- Hand-turned ring that draws a plug-in rotor arm into its socket and keeps it there.
- Positions run outward from a fixed 42 mm ring on the socket, at 0.
- Socket: M40 x 1.5 outside thread from 3.5 to 24.5; then plain, 38 mm in diameter, to its end at 48.5.
- Arm: a flange 38 mm in diameter from 48.5 to 56.5, then a 35 mm neck. An O-ring of 1.5 mm cord lies in a groove in the neck, 33 mm at its bottom, centred at 59.5.
- Load: 72 N of lift, 332 mm beyond the socket's end, tries to tip the flange open with 24 N m.
- Propeller tips pass about 36 mm below the arm's axis and 33.5 mm above it; keep 10 mm clear.
- Must not shake loose. Worked with cold or wet hands, no tools.
- Four per aircraft, 600 a year.

This is a round piece with a thread, so it is turned from 6061-T6 tube.

A 6 mm lip with a 35.3 mm bore catches the arm's flange from outside, and 26 mm of M40 x 1.5 covers the whole socket thread. The collar pulls along the arm's axis, 19 mm from the rim on which the flange would tip. If it alone held the 24 N m, the pull would be 24,000 / 19 = 1,260 N. Over 21 mm of thread that is about 1 MPa of shear.

The collar is 62 mm long. It stops 0.5 mm short of the fixed ring when the lip bears, so tightening always clamps the flange and never the ring.

The lip's bore presses the O-ring to (35.3 - 33) / 2 = 1.15 mm, a 23% squeeze. That drag keeps the collar from creeping loose.

Outside it is 44 mm across, which leaves about 14 mm to the propeller tips below and 11.5 mm to those above. Six flats, 0.7 mm deep and 48 mm long, give fingers a hold.

The part in FreeCAD (millimetres):

```python
"""Arm collar. Z runs outward from its inner end, which stands at 0.5 in the brief's positions."""

import FreeCAD as App
import Part
from FreeCAD import Vector

LEAD_IN = 0.5
FERRULE_NOSE_D = 35
COLLAR_D, COLLAR_LENGTH, COLLAR_LIP, COLLAR_THREAD, COLLAR_PITCH, COLLAR_THREAD_LENGTH = 44, 62, 6, 40, 1.5, 26
COLLAR_FLUTES, COLLAR_FLUTE_DEPTH, COLLAR_FLUTE_SPAN = 6, 0.7, (6, 54)


def half_section(*corners):
    """Half section of a round piece from (diameter, z) corners; a third value chamfers that corner."""
    points, outline = [Vector(c[0] / 2, 0, c[1]) for c in corners], []
    for k, corner in enumerate(corners):
        beside = (points[k - 1], points[(k + 1) % len(points)])
        outline += [points[k] + (p - points[k]).normalize() * corner[2] for p in beside] if len(corner) == 3 else [points[k]]
    return Part.Face(Part.makePolygon(outline + [outline[0]]))


lip, core = COLLAR_LENGTH - COLLAR_LIP, COLLAR_THREAD - COLLAR_PITCH
section = half_section((COLLAR_THREAD, 0), (COLLAR_D, 0, LEAD_IN), (COLLAR_D, COLLAR_LENGTH, 2.5), (FERRULE_NOSE_D + 0.3, COLLAR_LENGTH), (FERRULE_NOSE_D + 0.3, lip, LEAD_IN), (core, lip),
                       (core, COLLAR_THREAD_LENGTH), (COLLAR_THREAD, COLLAR_THREAD_LENGTH))
collar = section.revolve(Vector(0, 0, 0), Vector(0, 0, 1), 360)

# flats for the hand
flat = Part.makeBox(2, COLLAR_D / 3, COLLAR_FLUTE_SPAN[1] - COLLAR_FLUTE_SPAN[0],
                    Vector(COLLAR_D / 2 - COLLAR_FLUTE_DEPTH, -COLLAR_D / 6, COLLAR_FLUTE_SPAN[0]))
for k in range(COLLAR_FLUTES):
    collar = collar.cut(flat.rotated(Vector(0, 0, 0), Vector(0, 0, 1), k * 360 / COLLAR_FLUTES))

result = collar
Part.show(result)
```
